When a robot's column overruns its turning range, a finger pushes a slide along this rod until a steel tube round the rod folds up. The rod lies in 45 mm holes through two iron ears, whose inner faces are 169 mm either side of the middle and which are about 28 thick; one upright M8 screw of class 10.9, 183 from the middle, secures it. The slide is 60 long with a 45 mm bore, and ends its crash centred 115 from the middle. It is pushed with up to 127 kN parallel to the rod but 56 mm off its axis, while the tube's resistance, 81 kN, is in line with the rod; the rest is the slide's friction on the rod. After a crash the rod must come out endways to change the tube. It comes out at the screw's end, as a switch's plate on two M8 screws covers the other ear's hole. The hall is dusty, and 300 are needed yearly.

Of the push, 81 kN pass into the tube. The other 46 kN are friction, which drags the rod along; the screw holds it in two shear planes, one through its shank and one through its thread, which break at (50 + 33) x 620 = 51 kN. The push's offset leaves the rod a couple of 127 x 0.056 = 7.1 kN m. Between the ears' bearing points, 364 apart, that makes 19.5 kN at each end. At the slide's edge, 267 from the farther ear, the rod bends with 5.2 kN m. A 44.92 mm section has 8,900 mm³, so the stress is about 585 MPa; the friction adds 46,000 / 1,585 = 29 along the rod, which makes about 615. Mild steel would stay bent and trap the slide; I take 42CrMo4, quenched and tempered, which yields at 650 MPa in this size. The margins of rod and screw are small and want a crash test.

The rod is plain, turned between collet and centre, with 0.08 mm of play so that it slides out of the ears. At 390 long it engages 26 mm in each ear and doesn't stand out of them. To change the tube, the screw and the switch's plate come off, and a drift drives the rod out. A new screw goes in with the new tube, as 46 kN are just past the old one's yield, (50 + 33) x 0.58 x 940 = 45 kN. The 8.2 mm cross hole for the screw lies inside an ear, away from the highest bending. Both ends have a 1 mm chamfer to find the holes.

The model, in CadQuery:

```python
"""Stop rod. The origin is its middle; z runs along it toward the screw, and y points up."""

import cadquery as cq

LEAD = 1

STOP_ROD = (-316, 206)  # the rod's x and z in the robot's base; STOP_ROD_SCREW is a place there too, and the base's y runs against z here
STOP_ROD_D, STOP_ROD_END, STOP_ROD_SCREW = 45, 195, cq.Vector(STOP_ROD[0], -183, STOP_ROD[1] + 30)
STOP_ROD_TIP = [(STOP_ROD_D / 2 - 0.04, STOP_ROD_END - LEAD), (STOP_ROD_D / 2 - LEAD, STOP_ROD_END), (0, STOP_ROD_END)]
STOP_ROD_PROFILE = [(r, -z) for r, z in STOP_ROD_TIP[::-1]] + STOP_ROD_TIP

rod = cq.Workplane("XZ").polyline(STOP_ROD_PROFILE).close().revolve(360, (0, 0), (0, 1))
screw_hole = (
    cq.Workplane("XZ", origin=(0, 0, -STOP_ROD_SCREW.y))
    .circle(8.2 / 2)
    .extrude(STOP_ROD_D / 2, both=True)
)

result = rod.cut(screw_hole)
```
